This block holds the signal socket of a fine stage and the small circuit board behind it. Datum: x from the stage's middle, z from its mounting face, depth from the block's front, in mm.

It fills an opening from x −18.5 to 4.3, flush with the stage's side. The floor is at z 1.5, and a moving table passes above at 14.3. Depth for block and board: 8.4. Two M2 screws come up through the floor at x −3.6 and 1.4, 3 deep.

The socket sits at x −12.7, z 7.6: flange 10.2 outside, M8 × 0.5 shank 4.6 long with a flat 3.5 below its axis. The nut is 10 across flats and 2 thick. Six pins reach 7.2 behind the flange and are soldered into the 0.8 thick board, which also takes an M2 screw at x 1.2, z 10.7. People plug and unplug by hand, so nothing may turn or work loose. 200 a year.

The socket wants a thin panel, the screws want solid metal, and the board wants a fixed distance. So the block is thick at one end and thin at the other.

Around the socket it is 2 mm thick: 4.6 of shank less 2 of panel and 2 of nut leaves 0.6 mm of thread. This thin part runs to x −5.4, 1.7 mm past the nut's corners, and is open at the side, top and bottom for a spanner. A D-shaped hole with 0.05 mm of play keeps the socket from turning.

The solid end is 5.6 mm deep and carries the board. The pins then pass through its 0.8 mm and stand out another 0.8 for soldering. Three M2 threads go into this end: two from below, one from behind.

It is 22.5 mm wide, 0.15 mm clear on each side, and ends at z 13.6, 0.7 under the table. C45, milled from two sides and nickel plated, gives firm small threads. A 2 × 0.8 mm notch runs up the face above the socket.

CAD program (CadQuery, mm):

```python
"""Socket block. Its face lies on y = 0; x and z are the stage's."""

import math
import cadquery as cq

SIZE = 60
HALF = SIZE / 2
EDGE = 0.3
COARSE = {1.6: 0.35, 2: 0.4, 3: 0.5, 4: 0.7}
RECESS_X0 = -18.5
RECESS_X1 = 4.3
RECESS_Z = 1.5
BLOCK_PLAY = 0.15
BLOCK_X0, BLOCK_X1 = RECESS_X0 + BLOCK_PLAY, RECESS_X1 - BLOCK_PLAY
BLOCK_H, BLOCK_D = 12.1, 5.6  # depth
PANEL_T, BLOCK_LEDGE_X = 2, -5.4  # thin round the socket, with room for the nut's spanner
BLOCK_SCREWS = [(-3.6, -27), (1.4, -27)]
BLOCK_TAP_DEEP = 4.4
SOCKET_X, SOCKET_Z = -12.7, 7.6  # HR10A-7R size, M8 x 0.5 shank
SOCKET_THREAD = 8
SOCKET_FLAT, SOCKET_PLAY = 3.5, 0.05  # from the axis to the shank's flat; a side in the D hole
KEYWAY_W, KEYWAY_DEEP = 2, 0.8
BOARD_SCREW = (1.2, 10.7)  # the socket's six pins hold the other end
BOARD_TAP_DEEP = 3.8


def blind_thread(at, way, d, depth):
    """A tapped hole, its core two pitches deeper, and the drill's point."""
    pitch = COARSE[d]
    core, end = d - pitch, depth + 2 * pitch
    hole = (
        cq.Workplane("XZ")
        .polyline([
            (0, 0),
            (d / 2, 0),
            (d / 2, depth),
            (core / 2, depth),
            (core / 2, end),
            (0, end + point(core)),
        ])
        .close()
        .revolve(360, (0, 0, 0), (0, 1, 0))
    )
    return hole.val().moved(cq.Plane(origin=at, normal=way).location)


def point(d):
    """The height of a 140 degree drill's point."""
    return d / 2 * math.tan(math.radians(20))


def block_relief():
    """The room of the socket's nut, open on three sides"""
    return cq.Workplane("XY", origin=(BLOCK_X0, PANEL_T, RECESS_Z)).box(
        BLOCK_LEDGE_X - BLOCK_X0, BLOCK_D - PANEL_T, BLOCK_H, centered=False
    )


def socket_hole():
    """The D hole that clocks the socket; drawn in x and z"""
    r = SOCKET_THREAD / 2 + SOCKET_PLAY
    flat = SOCKET_FLAT + SOCKET_PLAY
    half_chord = math.sqrt(r**2 - flat**2)
    return (
        cq.Workplane("XZ", origin=(SOCKET_X, 0, SOCKET_Z))
        .moveTo(-half_chord, -flat)
        .threePointArc((0, r), (half_chord, -flat))
        .close()
        .extrude(-PANEL_T)
        .edges("|Y")
        .fillet(1)
    )


block = (
    cq.Workplane("XY", origin=(BLOCK_X0, 0, RECESS_Z))
    .box(BLOCK_X1 - BLOCK_X0, BLOCK_D, BLOCK_H, centered=False)
    .faces("<Y")
    .edges()
    .chamfer(EDGE)
    .cut(block_relief())
    .cut(socket_hole())
)

# the notch above the socket
notch = cq.Workplane("XY", origin=(SOCKET_X, 0, SOCKET_Z)).box(
    KEYWAY_W, 2 * KEYWAY_DEEP, BLOCK_H, centered=(True, True, False)
)
block = block.cut(notch)

for x, y in BLOCK_SCREWS:
    block = block.cut(blind_thread((x, y + HALF, RECESS_Z), (0, 0, 1), 2, BLOCK_TAP_DEEP))
block = block.cut(
    blind_thread((BOARD_SCREW[0], BLOCK_D, BOARD_SCREW[1]), (0, -1, 0), 2, BOARD_TAP_DEEP)
)

result = block
```
